Staff switch the robot off and charge a flat battery by hand at its flank. Both fittings need a support behind the outer cover, on the steel floor plate of the welded base.

Measure from the floor plate's top, on the fittings' common centre line. The support's outer face stands 7 mm inside the floor plate's edge.

- Battery isolator: centre at 129 mm, 50 mm hole, four M4 screws on 52 × 52 from outside, flange 64 square.
- Charging socket: centre at 67 mm, M25 barrel, with a lock nut behind (30 across flats).

Keep within 40 mm of the centre line on either side: a cover bracket and the battery's path lie beyond. A hand may push on the isolator with 150 N. Dry hall; 200 a year.

Both fittings mount from outside on one plane, so the support is one upright plate, laser-cut from 6 mm S235 and welded along its foot.

It is 68 mm wide, which carries the 64 mm flange and stays 6 mm inside the room on each side. Beside the 50 mm hole, 9 mm of steel remains. The plate ends 34 mm above the isolator's centre, 163 mm high in all, with R6 top corners.

A push of 150 N at 129 mm gives 19 N m at the foot. With a section modulus of 68 × 6²/6 = 408 mm³ that is 47 MPa, and the plate gives way by about 0.4 mm. So it needs no rib.

The isolator's four M4 threads are tapped in the plate, over eight turns deep. The socket gets a 25.5 mm hole and its own nut.

CAD program (CadQuery, mm):

```python
"""Service plate, drawn lying down: +Y points up, +Z outward.

The origin is the middle of the foot, on the inner face, at the floor plate's top.
ISOLATOR_Z and SOCKET_Z count from the hall's floor, 33 mm lower.
"""

import cadquery as cq

SERVICE_W = 68
ISOLATOR_Z, ISOLATOR_HOLE, ISOLATOR_HOLES, SOCKET_Z, SOCKET_HOLE = 162, 50, 52, 100, 25.5
CLEARANCE = 25
FLOOR_T = 8
PORT_T = 6
FLOOR_Z = CLEARANCE + FLOOR_T

plate = (
    cq.Workplane("XY")
    .box(
        SERVICE_W,
        ISOLATOR_Z + SERVICE_W / 2 - FLOOR_Z,
        PORT_T,
        centered=(True, False, False),
    )
    .edges("|Z")
    .edges(">Y")
    .fillet(6)
    .faces(">Z")
    .workplane(origin=(0, -FLOOR_Z, 0))
    .pushPoints([(0, SOCKET_Z)])
    .hole(SOCKET_HOLE)
    .pushPoints([(0, ISOLATOR_Z)])
    .hole(ISOLATOR_HOLE)
    .center(0, ISOLATOR_Z)
    .rarray(ISOLATOR_HOLES, ISOLATOR_HOLES, 2, 2)
    .hole(4)
)

result = plate
```
